Inside an oven door hinge a flat steel rod slides to and fro as the door moves. Its tail needs a fixed guide across the channel.

- The channel's walls are 1.5 mm thick and 21 mm apart inside.
- The rod is 1.8 mm thick and 10.6 mm wide, and runs midway between the walls with its width square to the guide. It has a lengthwise slot, to be cut to suit the guide, and slides 17 mm along it.
- The rod presses sideways on the guide with up to 50 N.
- The guide must keep the walls from spreading, and fixing it must not draw them in.
- Greased, up to 130 °C, 20,000 cycles.
- Yearly need: 300,000.

A rivet that only clamped would draw the walls together, as nothing stands between them here. I give it a shoulder: the 5.5 mm shank runs through one wall and stops against the inside of the other, and a 4.5 mm tenon passes through that wall and is set. From head to shoulder it is 22.5 mm, one wall plus the 21 mm gap, so setting it leaves the width alone.

Strength doesn't size it. 50 N in the middle bends the shank at about 17 MPa. At 5.5 mm it still leaves the rod 2.35 mm of metal on each side of a slot 5.9 mm wide.

So soft C10C does, headed in two blows from wire, blackened and set at assembly. The head is 7.5 mm across and the set end 6.5 mm, both 1.2 mm high.

CAD program (CadQuery, mm):

```python
"""Cross rivet."""

import cadquery as cq

WIDTH = 24
WALL = 1.5
CROSS_RIVET = (5.5, 4.5, 7.5, 6.5, 1.2)
grip = WIDTH
near_wall = WALL
far_wall = 0

shank, tenon, head, tail, high = CROSS_RIVET

part = (
    cq.Workplane("XY")
    .cylinder(grip, tenon / 2)
    .union(
        cq.Workplane("XY", origin=(0, 0, (far_wall - near_wall) / 2))
        .cylinder(grip - near_wall - far_wall, shank / 2)
    )
)
for side, diameter in ((-1, head), (1, tail)):
    part = part.union(
        cq.Workplane("XY", origin=(0, 0, side * (grip + high) / 2))
        .cylinder(high, diameter / 2)
    )

result = part.faces("<Z or >Z").edges().fillet(high / 2)
```
